Two bent steel posts carry the rear of a table frame on a separate machine bed. Both are weldments, so their heights stray, and the gap under each post's foot has to be filled at assembly.

- Datum: the line through the foot's two M6 screws, which stand 80 mm apart.
- The foot is 130 mm wide. Its front edge lies 20 mm ahead of the datum, and its bend starts 44 mm behind it.
- Below is the flat top of a steel tube, tapped for the screws.
- Nominal gap: 2 mm, to be adjusted on each machine.
- Load: up to 3 kN downward on one post, through its upright, whose middle stands 58 mm behind the datum.
- The filler must be easy to take hold of when the post is in place.
- Indoors, with some damp; 60 a year.

The gap differs from machine to machine, so the filler is a loose flat shim, chosen by thickness; the nominal one is 2 mm.

It is 130 wide, like the foot, and 60 long, centred on the screws. To the rear it ends 14 short of the foot's bend, so it lies only under flat metal. In front it stands 10 out from the foot, enough to grip it. The foot rests on 50 x 130 mm of it, but the load comes down 28 behind the shim's rear edge, and the foot pries on that edge. The screws, 30 ahead of it, then pull 3 x 28 / 30 = 2.8 kN between them, and the edge bears 5.8 kN. Even on a strip only 5 mm wide that makes about 9 MPa, and plain S235 is ample.

Two 6.6 holes, 80 apart, keep the shim on its screws; a loose one could creep out. It is laser-cut from sheet, with 3 mm corners, and zinc-plated against damp.

The model, in FreeCAD:

```python
"""Post shim."""

import FreeCAD as App
import Part
from FreeCAD import Vector

SIDES = (-1, 1)
CLEAR = {4: 4.5, 5: 5.5, 6: 6.6, 8: 9, 10: 11, 12: 13.5, 16: 17.5, 20: 22}  # ISO 273 clearance holes
POST_SHIM_T = 2
POST_W = 130
POST_X = -32
POST_FOOT, POST_BEND, POST_SCREW_X, POST_SCREWS_APART = 78, 10, -90, 80

POST_SHIM_W = 2 * (POST_FOOT + POST_SCREW_X - POST_X + POST_BEND)
length = POST_W
width = POST_SHIM_W
thickness = POST_SHIM_T
corner = 3

plate = Part.makeBox(length, width, thickness, Vector(-length / 2, -width / 2, 0))
upright = [e for e in plate.Edges if e.BoundBox.ZLength > thickness / 2]
plate = plate.makeFillet(corner, upright)

holes = [
    Part.makeCylinder(CLEAR[6] / 2, thickness + 2, Vector(k * POST_SCREWS_APART / 2, 0, -1))
    for k in SIDES
]

result = plate.cut(holes)
Part.show(result)
```
